A truck's 260 kg battery rolls in and out sideways, to the left. It must stay in its bay if the truck falls over.

Datum: x back from the fork face, y to the right, z from the floor.

- Battery: x 321 to 592, y ±358, z 140 to 812.
- Bay walls: faces at x 318 and x 595. The bay floor's top is at z 130.
- Hold the battery down along both walls, and close the right end at both walls.
- Leave the path to the left free, with a little play above the battery.
- Stay below z 828, where a plug sits, and within y 380.
- Two cable grommets in the front wall, at y ±300, have flanges 26 across that reach down to z 825.
- The latch that closes the left end hangs between lugs on the rear wall. They start at y -348.5 and go on to the left, from z 815 up.
- With the truck on its right side, the whole 2.55 kN rests on the right-end pieces.
- One shape for all four places: 2,400 a year.

Four plain bars do this, so the piece is flat bar, 20 x 10, sawn to 685 and welded to the walls.

Two bars stand upright at the right end, from the bay floor at z 130 to z 815. Their faces lie at y 358, where they also stop the battery as it rolls home. The other two lie along the walls above the battery, with 3 of play. Centred on y 0, they end at y ±342.5, which is 6 short of the latch's lugs. They run in the direction of travel, so they never block the way out. The same length suits both places, so there is one saw setting and no left or right hand.

A width of 20 from the wall overlaps the battery by 17. On its side, the truck puts 1.28 kN on each upright, spread over 672. That is 1.9 N/mm at about 11 from the wall, or 1.3 MPa in a 10 mm bar.

Lying flat, the bar's top is at z 825, which is 3 below the plug. On the front wall it just meets the two grommets' flanges, so a weld along the top there leaves a gap of 40 at each.

The part in build123d (millimetres):

```python
"""Battery keep, drawn as it stands upright: z = 0 is its foot on the bay floor, and x and y start from the middle of its section."""

import math
from build123d import *

SILL_Z = 130
BATTERY_Z = 140
BATTERY_H = 672
KEEP_Z, KEEP_W, KEEP_T = BATTERY_Z + BATTERY_H + 3, 20, 10  # bars that hold the battery down and close the bay's right side
Z = Vector(0, 0, 1)


def rounded_path(points, radii, closed):
    """Lines through the points, with an arc of its radius at each corner."""
    points, edges, spans = [Vector(p) for p in points], [], []
    for k, (p, r) in enumerate(zip(points, radii)):
        if not r:
            spans.append((p, None, p))
            continue
        u, v = (points[k - 1] - p).normalized(), (points[(k + 1) % len(points)] - p).normalized()
        half = math.acos(u.dot(v)) / 2
        spans.append((p + u * (r / math.tan(half)), p + (u + v).normalized() * (r / math.sin(half) - r), p + v * (r / math.tan(half))))
    for k, (start, middle, end) in enumerate(spans):
        if middle is not None:
            edges.append(Edge.make_three_point_arc(start, middle, end))
        if (closed or k + 1 < len(spans)) and (end - spans[(k + 1) % len(spans)][0]).length > 1e-6:
            edges.append(Edge.make_line(end, spans[(k + 1) % len(spans)][0]))
    return Wire(edges)


def anticlockwise(points):
    area = sum(a[0] * b[1] - a[1] * b[0] for a, b in zip(points, points[1:] + points[:1]))
    return points if area > 0 else points[::-1]


def sketch(points, z=0):
    """A face through corners (x, y) or (x, y, radius)."""
    points = anticlockwise(list(points))
    return Face(rounded_path([(*p[:2], z) for p in points], [p[2] if len(p) > 2 else 0 for p in points], True))


def rectangle(x0, x1, y0, y1, r=0):
    return [(x0, y0, r), (x1, y0, r), (x1, y1, r), (x0, y1, r)]


def block(x0, x1, y0, y1, z0, z1, r=0, mode=Mode.ADD):
    extrude(sketch(rectangle(*sorted((x0, x1)), *sorted((y0, y1)), r), z0), z1 - z0, dir=Z, mode=mode)


with BuildPart() as p:
    block(-KEEP_W / 2, KEEP_W / 2, -KEEP_T / 2, KEEP_T / 2, 0, KEEP_Z - SILL_Z)

result = p.part
```
